Four of these cross-members hold apart the two side plates of a robot's torso frame. Two also carry the floor plate and two the neck plate. With 20 robots a year, that makes 80.

Measured from the end at the arm's side:
- The side plates' inner faces are 275 mm apart.
- Each plate is held by one M6 screw on the member's axis, entering 14 mm.
- The floor or neck plate lies flat along one side, 15 mm from that axis. Two M6 screws hold it, at 88 and 188 mm.
- Those two screws must be able to shift a little along the member, to take up errors between the plates.
- The arm's drives can put 150 N across an end.
- Dry, indoors.

A slotted profile answers most of this as it comes from the stockist. A 30 mm square section puts its face the required 15 mm from the axis. Its 8 mm slots take M6 slot nuts, which slide until they meet the plate's holes, so the sides need no drilling.

The piece is sawn to 275 mm from 6063-T6 profile. The 5 mm core hole is tapped M6, 16 mm deep at each end, for screws that enter 14 mm. The saw cut sets the distance between the side plates, so all four of a set must be of one length.

Strength is not the limit. With 150 N at the end, 88 mm from the nearer plate screw, the bending moment is 13 N m. The section's modulus of about 2500 mm³ keeps the stress near 5 MPa.

The model, in build123d:

```python
"""Rail, along z: the end at the arm's side is at z = 138, the far end at z = -137."""

from build123d import *

UP = Vector(0, 0, 1)
DOWN = -UP
UNDER = (Align.CENTER, Align.CENTER, Align.MAX)


def at(x, y, z, way=UP):
    """A place whose own +z points along way."""
    return Plane((x, y, z), z_dir=way).location


TORSO_HALF = 144
SIDE_T = 6
RAIL_W = 30
RAIL_CORE = 5
SHELL_PLAY = 1  # the far end lies this much nearer the origin than the arm's end
SIDE_IN = TORSO_HALF - SIDE_T
FAR_IN = SIDE_IN - SHELL_PLAY


def level(z):
    return Plane.XY.offset(z)


def drill(face, points, d, depth=400):
    """Holes from face into the piece."""
    with Locations(face), Locations(*points):
        Cylinder(d / 2, depth, align=UNDER, mode=Mode.SUBTRACT)


def outline(points, radii=0, plane=Plane.XY):
    """A polygon whose corners are rounded by one radius, or by one each."""
    radii = radii if isinstance(radii, (list, tuple)) else [radii] * len(points)
    area = sum(a[0] * b[1] - b[0] * a[1] for a, b in zip(points, [*points[1:], points[0]]))
    with BuildSketch() as shape:
        Polygon(*(points if area > 0 else points[::-1]), align=None)
        for point, r in zip(points, radii):
            if r:
                fillet(shape.vertices().sort_by_distance((*point, 0))[0], r)
    return plane * shape.sketch


def rail_section():
    """Outline of a 30 x 30 profile with four 8 mm slots."""
    half = RAIL_W / 2
    slot = [(4, half), (4, half - 2.2), (8.2, half - 2.2), (8.2, half - 5), (4, half - 9.2)]
    side = [(half, half - 1), (half - 1, half), *slot, *[(-x, y) for x, y in slot[::-1]]]
    return [p for k in range(4) for x, y in side for p in [((x, y), (-y, x), (-x, -y), (y, -x))[k]]]


with BuildPart() as rail:
    extrude(outline(rail_section(), plane=level(-FAR_IN)), FAR_IN + SIDE_IN)
    drill(level(SIDE_IN), [(0, 0)], RAIL_CORE)
    for end in (at(0, 0, SIDE_IN, UP), at(0, 0, -FAR_IN, DOWN)):
        drill(end, [(0, 0)], 6, 16)

result = rail.part
```
